The lower end of a small pump cylinder needs closing with a piece that also holds the inlet valve. Take zero at the tube's lower end, with heights upward.

- Tube: 9 mm bore, 10 mm outside.
- Valve: a 5 mm steel ball that opens on suction and shuts under pressure.
- Keeper: a disc 8.4 mm across with a slot 6 × 2.5 mm. A spring presses it down on this piece, and its underside must lie at +4 mm. It limits the ball's lift, which should be 1 to 1.5 mm.
- The oil can's floor is at −8.1 mm. Draw from as low as possible, but leave at least 1.5 mm for oil to flow in.
- Load: 9 bar above the closed valve and the spring together push down with 70 N.
- The joint must be tight. The piece lives in mineral oil.
- Quantity: 50,000 a year.

All the faces that matter are round and share one axis, so I turn the piece from 10 mm brass bar, C360, in one chucking. Brass also solders well into the tube.

An 8.9 mm plug enters the tube by 4 mm, up to a shoulder. The 0.1 mm of play draws in soft solder. Its ring of about 100 mm² carries 70 N at 0.7 MPa.

Below the shoulder the body keeps the tube's 10 mm and runs down another 6 mm. The inlet then lies 2.1 mm above the can's floor, a little more than the least gap, which allows for scatter in assembly.

The ball sits in a 6 mm well, with 0.5 mm round it for the oil to pass. The well ends in a 90° cone round a 3 mm hole, and the ball touches the cone at 3.5 mm diameter. The well's straight part is 4 mm deep. That lets the ball rise 1.3 mm before it meets the edges of the keeper's slot.

CAD program (OpenSCAD, mm):

```openscad
// Foot. Here z = 0 is its own lower end; the tube's lower end is at z = 6.

$fn = 96;

solder_gap = 0.1;
edge_break = 0.3;
bore = 9;
seat_d = 3;
cylinder_d = 10;
foot_l = 10;
plug_l = 4;
well_d = 6;
well_l = 4;

plug_d = bore - solder_gap;
shoulder = foot_l - plug_l;

// A solid about z from its [diameter, z] corners.
module turned(points) {
    rotate_extrude()
        polygon([for (p = points) [p[0] / 2, p[1]]]);
}

turned([
    [seat_d, 0],
    [cylinder_d, 0],
    [cylinder_d, shoulder],
    [plug_d, shoulder],
    [plug_d, foot_l - edge_break],
    [plug_d - 2 * edge_break, foot_l],
    [well_d, foot_l],
    [well_d, foot_l - well_l],
    [seat_d, foot_l - well_l - (well_d - seat_d) / 2],
]);
```
